A robot arm turns on a fixed iron base, and if its control fails, one pin in the base must absorb 630 J and stop it. Heights are from the pin's seat face: the boss below is 40 mm deep and opens underneath into a cable box, with a cable bracket that unbolts 70 mm down, the box's floor 102 mm down and its wall 11 mm from the pin's axis, the striking block's lower edge passes at 27 mm, and the underside of the turning disc is at 40 mm. A slot 25 mm deep above the seat face leaves 33 mm free to either side of the pin's axis. The block and its casting can take 30 kN. A polyurethane tube, 2 mm thick, will be slipped over the pin for light touches. After a full blow the fitters will lift the disc off, and must be able to replace the pin on site. We need 1,500 a year.

Stopping 630 J rigidly would far exceed 30 kN, so the pin has to yield and bend. I turn it from quenched and tempered 42CrMo4, which is tough enough to bend without snapping and yields at about 750 MPa.

At 18 mm the plastic moment is 18³/6 × 750 = 729 N·m. That is 27 kN at the 27 mm lever, and 636 J over 50°. A 20 mm pin would push with 37 kN, and a 16 mm pin would have to bend 70°. Hinged at its root, the 18 mm pin meets the slot's wall at about 40°, so the rest needs a test.

These sums are at yield, where the bend begins. As the pin bends, its steel hardens toward the tensile strength of 1000 to 1200 MPa, and the push climbs to between 36 and 43 kN. So this pin can overload the block and its casting by up to 13 kN. A softer or thinner pin is no cure: 30 kN at the 27 mm lever is 810 N·m, and over the 40° to the slot's wall that takes up only 565 J, even in a steel that doesn't harden.

So no plain pin meets both the 630 J and the 30 kN in this slot, and the lead engineer has to choose before any are made. Either the block and its casting are strengthened to take 43 kN, and this pin stays. Or the slot is widened to 40 mm on either side of the pin's axis, where a softer pin could bend to some 55°, and would need a test of its own. I advise the first, because at 55° the block is within 2 mm of riding over the pin's tip.

The pin is 78 mm long: 40 mm in the boss and 38 mm above it, which leaves 2 mm under the disc. The shank is 18.032 mm for a press fit in an 18 H7 bore, with a 2 mm taper at the foot. It is plain from end to end, so a bent one can be pressed out from below. The 62 mm under the boss leave no room to swing a hammer, and the wall 11 mm from the pin's axis leaves none for a hydraulic cylinder. At its tightest the fit may hold with some 50 kN, which an M12 screw of class 12.9 can push. So the fitters unbolt the cable bracket, move the cables aside, and stand the screw, head up in a long nut under 22 mm wide, on a steel plate on the box's floor. They turn the nut within 31 mm of the floor, where the cable tunnel through the wall gives the spanner room, and add packing as the pin rises. The pin is blackened against rust.

The part in CadQuery (millimetres):

```python
"""Stop pin. If the arm runs away on its base, the pin is to bend and take up 630 J, and is then pressed out and renewed.
Heights here are from the underside of the base: the pin's seat face is at z = 110, and its foot at z = 70."""

import cadquery as cq

DISC_UNDER = 150
STOP_PIN_D = 18
STOP_PIN_FOOT = 70
STOP_PIN_TOP = DISC_UNDER - 2

STOP_PIN_SHANK = STOP_PIN_D + 0.032  # the middle of r7
chamfer = 0.8

STOP_PIN_SECTION = [
    (0, STOP_PIN_FOOT),
    ((STOP_PIN_D - 0.5) / 2, STOP_PIN_FOOT),
    (STOP_PIN_SHANK / 2, STOP_PIN_FOOT + 2),
    (STOP_PIN_SHANK / 2, STOP_PIN_TOP - chamfer),
    (STOP_PIN_SHANK / 2 - chamfer, STOP_PIN_TOP),
    (0, STOP_PIN_TOP),
]

result = cq.Workplane("XZ").polyline(STOP_PIN_SECTION).close().revolve(360, (0, 0, 0), (0, 1, 0))
```
